- Houses a small distribution board on the side of a robot's wrist, where sensor leads and valve cables meet.
- Datum: centre of the back, against a flat mounting plate; x forward, y up.
- Four M8 screws pass through the back at x = 8 and 123, y = −76 and −40. Four ears, welded to the ends at y = ±103, reach 20 mm outward.
- A valve block stands at x = −174.
- Board: 100 × 120 mm on four M3 standoffs, 88 × 108 mm apart, centred at x = −10, y = 45.
- Cable glands M16: six in front, eight underneath. Bodies are 21 mm across, nuts 23 over their corners.
- A lid with a foam seal presses on the open rim; four 4.2 mm tapping screws hold it from above and below.
- Constant shaking, abrasive dust.
- 400 a year.

I bend the box from one sheet of 1.5 mm DC01: a back and four walls. The corners are welded tight against dust, and the rim stays plain for the lid's foam.

The valve block sets the length. Half of 305 mm plus a 20 mm ear leaves 1.5 mm beside it. The height is 258 mm and the depth 128, so the glands sit 70 mm out from the back, with room for their nuts and for bending leads.

Gland holes are 16.2 mm at 26 mm pitch, which leaves about 3 mm between the nuts' corners. Four 3.2 mm holes, 8 mm below the rim, take the lid's tapping screws. The M8 holes are 9 mm, so those screws clamp the box straight through the plate behind. Cut edges are brushed to 0.3 mm.

CAD program (build123d, mm):

```python
"""Junction box."""

import math
from collections import Counter, namedtuple
from build123d import *

EDGE_BRUSHED = 0.3
Thread = namedtuple("Thread", "pitch drill clear head sunk key")
METRIC = {3: Thread(0.5, 2.5, 3.4, 5.5, 6.5, 2.5), 4: Thread(0.7, 3.3, 4.5, 7, 8, 3), 5: Thread(0.8, 4.2, 5.5, 8.5, 10, 4),
          6: Thread(1, 5, 6.6, 10, 11, 5), 8: Thread(1.25, 6.8, 9, 13, 14, 6), 10: Thread(1.5, 8.5, 11, 16, 18, 8),
          12: Thread(1.75, 10.2, 13.5, 18, 20, 10), 16: Thread(2, 14, 17.5, 24, 26, 14), 20: Thread(2.5, 17.5, 22, 30, 33, 17),
          24: Thread(3, 21, 26, 36, 40, 19)}
WRIST_PAD_SCREWS = [(x, z) for x in (50, 165) for z in (12, 48)]
BOX = (305, 258, 128)
BOX_AT = (42, 88)
BOX_T = 1.5
SIDE_GLANDS = [-70 + 26 * k for k in range(6)]
FLOOR_GLANDS = [-85 + 26 * k for k in range(8)]
GLAND_HEIGHT = 70
LID_SCREWS = (-120, 120)
BOARD_AT = (-10, 45)
BOARD_HOLES = (88, 108)


def near(x, y, z):
    """A face that looks down, along -y; its sketch is the view from below."""
    return Plane((x, y, z), x_dir=(1, 0, 0), z_dir=(0, -1, 0))


def far(x, y, z):
    return Plane((x, y, z), x_dir=(1, 0, 0), z_dir=(0, 1, 0))


def front(x, y, z):
    return Plane((x, y, z), x_dir=(0, 1, 0), z_dir=(1, 0, 0))


def polar(radius, angle):
    return radius * math.cos(math.radians(angle)), radius * math.sin(math.radians(angle))


ON_FLOOR = (Align.CENTER, Align.CENTER, Align.MIN)


def belt(circles, inset=0):
    """The outline of a belt laid round circles (x, y, radius), drawn in by inset."""
    circles = [(Vector(x, y), r - inset) for x, y, r in circles]
    if len(circles) == 1:
        return Wire.make_circle(circles[0][1], Plane(circles[0][0]))
    normals = [math.degrees(math.atan2((b - a).Y, (b - a).X) - math.acos((ra - rb) / (b - a).length))
               for (a, ra), (b, rb) in zip(circles, circles[1:] + circles[:1])]
    edges = []
    for k, (centre, r) in enumerate(circles):
        come, go = normals[k - 1], normals[k]
        sweep = (go - come) % 360 if r > 0 else -((come - go) % 360)
        if r:
            edges.append(Edge.make_three_point_arc(*(centre + Vector(polar(r, come + sweep * f)) for f in (0, 0.5, 1))))
        onward, next_r = circles[(k + 1) % len(circles)]
        edges.append(Edge.make_line(centre + Vector(polar(r, go)), onward + Vector(polar(next_r, go))))
    return Wire(edges)


def rounds(corners):
    """The circles that round the corners (x, y, radius) of an anticlockwise polygon."""
    points, circles = [Vector(x, y) for x, y, _ in corners], []
    for k, (_, _, r) in enumerate(corners):
        a, b = (points[k - 1] - points[k]).normalized(), (points[(k + 1) % len(points)] - points[k]).normalized()
        centre = points[k] + (a + b) * (r / abs(a.cross(b).Z))
        circles.append((centre.X, centre.Y, math.copysign(r, b.cross(a).Z)))
    return circles


def cut_edges(sheet, thickness):
    """Where the cut meets both sides of a sheet, bent or flat. Round holes stay square, for their screws and clinch studs."""
    cuts = sheet.faces().filter_by(lambda face: 2 * face.area / face.outer_wire().length < thickness and len(face.edges()) > 3)
    edges = [edge for face in cuts for edge in face.edges()]
    return [edge for edge, faces in Counter(edges).items() if faces == 1]


def channel(width, height, t, radius=None):
    """The section of sheet bent up on both sides; the usual inside radius is one thickness."""
    w, r = width / 2, radius or t
    return Face(belt(rounds([(-w, height, 0), (-w, 0, r + t), (w, 0, r + t), (w, height, 0), (w - t, height, 0), (w - t, t, r), (t - w, t, r), (t - w, height, 0)])))


def pan(length, width, height, t, closed=False):
    """A sheet with four flanges. Closed corners meet edge to edge."""
    with BuildPart() as sheet:
        extrude(Plane.XZ * channel(length, height, t), width / 2 - 2 * t - 1, both=True)
        extrude(Plane.YZ * channel(width, height, t), length / 2 - 2 * t - 1, both=True)
        if closed:
            with Locations((0, 0, 2 * t + 1)):
                with GridLocations(length - t, 0, 2, 1):
                    Box(t, width - 2 * t - 0.4, height - 2 * t - 1, align=ON_FLOOR)
                with GridLocations(0, width - t, 1, 2):
                    Box(length - 2 * t - 0.4, t, height - 2 * t - 1, align=ON_FLOOR)
    return sheet.part


def gland_faces():
    return [front(BOX[0] / 2, y, GLAND_HEIGHT) for y in SIDE_GLANDS] + [near(x, -BOX[1] / 2, GLAND_HEIGHT) for x in FLOOR_GLANDS]


def lid_screw_faces(out, z):
    return [face(x, way * out, z) for face, way in ((far, 1), (near, -1)) for x in LID_SCREWS]


broken = True

with BuildPart() as box:
    add(pan(*BOX, BOX_T, closed=True))      # the corners of box and lid are TIG-welded tight, and drawn without the beads
    with Locations(*gland_faces()):
        Hole(8.1, 2 * BOX_T)
    with Locations(*lid_screw_faces(BOX[1] / 2, BOX[2] - 8)):
        Hole(1.6, 2 * BOX_T)
    with Locations(*((x - BOX_AT[0], z - BOX_AT[1]) for x, z in WRIST_PAD_SCREWS)):
        Hole(METRIC[8].clear / 2, 2 * BOX_T)
    with Locations(BOARD_AT), GridLocations(*BOARD_HOLES, 2, 2):
        Hole(2.1, 2 * BOX_T)
    if broken:
        chamfer(cut_edges(box.part, BOX_T), EDGE_BRUSHED)

result = box.part
```
